- Joins the rolling fork of a motion seat to a car's wheel hub.
- Datum: the hub's axis, at its flange face.
- Hub: flange 136 mm in diameter; four M12 × 1.25 threads on a 98 mm circle, at 45° to the vertical; a centre spigot of 58 mm that stands 5 mm proud.
- Fork: a crossbar, 40 mm tall, welded to the plate's front. Its centreline is 34.65 mm above the datum, so the two upper bolts pass through it and its lower edge crosses in front of the spigot.
- The two lower bolts clamp the plate alone, on washers of 24 mm.
- Load: 0.65 kN m, tipping the fork's front down, while the hub rolls ±28°.
- Quantity: one a year, used indoors.

Two of the four wheel bolts miss the crossbar, and this plate gives them something to clamp. The bolt rows are 69 mm apart, so as a first estimate 650 N m makes a couple of about 9.4 kN between them, or 4.7 kN a bolt.

I cut a flat disc by laser from 10 mm S355. Hanging free below the crossbar, it would yield at the crossbar's lower edge: 9.4 kN at the lower bolts, 49 mm further down, puts about 365 MPa in the 76 mm of plate beside the centre hole, and S355 yields at 355 MPa. The flange backs it, though: the load pulls on the upper bolts and presses the plate's lower half against the flange. Even with the crossbar bearing only at its lower edge, 20 mm below the upper bolts, 650 N m asks 32.5 kN of the two, or about 16 kN each, and 19 kN of one of them at 28° of roll. Tightened to 90 N m, an M12 bolt clamps with about 37 kN, so the crossbar stays seated. To bend the plate to 365 MPa, it would have to tilt and lift about 0.1 mm at the upper bolts; seated, it leaves the plate far below yield, and I add no ribs. The weld at the lower edge still feels every change of load, so it needs inspection in use. The thickness also holds the crossbar off the flange: the spigot stands 5 mm proud, so 5 mm stay free between them.

The disc is 130 mm across, just inside the flange, with 9.5 mm of metal outside each bolt hole. The centre hole of 58.5 mm slips over the spigot, and the 13 mm holes leave the bolts free. S355 welds well to the fork.

The model, in CadQuery:

```python
"""Hub plate."""

import math
import cadquery as cq

WHEEL_CIRCLE, WHEEL_SPIGOT = 98, 58  # Fiat wheel flange: 4 x M12 x 1.25 on 98, spigot 58
FORK_RISE = WHEEL_CIRCLE / 2 * math.sin(math.radians(45))  # the two upper wheel bolts pass through the crossbar
HUB_PLATE_D, HUB_PLATE_T = 130, 10
CLEAR = {3: 3.4, 4: 4.5, 6: 6.6, 8: 9, 12: 13}  # clearance holes, ISO 273

plate = (
    cq.Workplane("XY")
    .circle(HUB_PLATE_D / 2)
    .circle((WHEEL_SPIGOT + 0.5) / 2)
    .rarray(2 * FORK_RISE, 2 * FORK_RISE, 2, 2)
    .circle(CLEAR[12] / 2)
    .extrude(HUB_PLATE_T)
)

result = plate
```
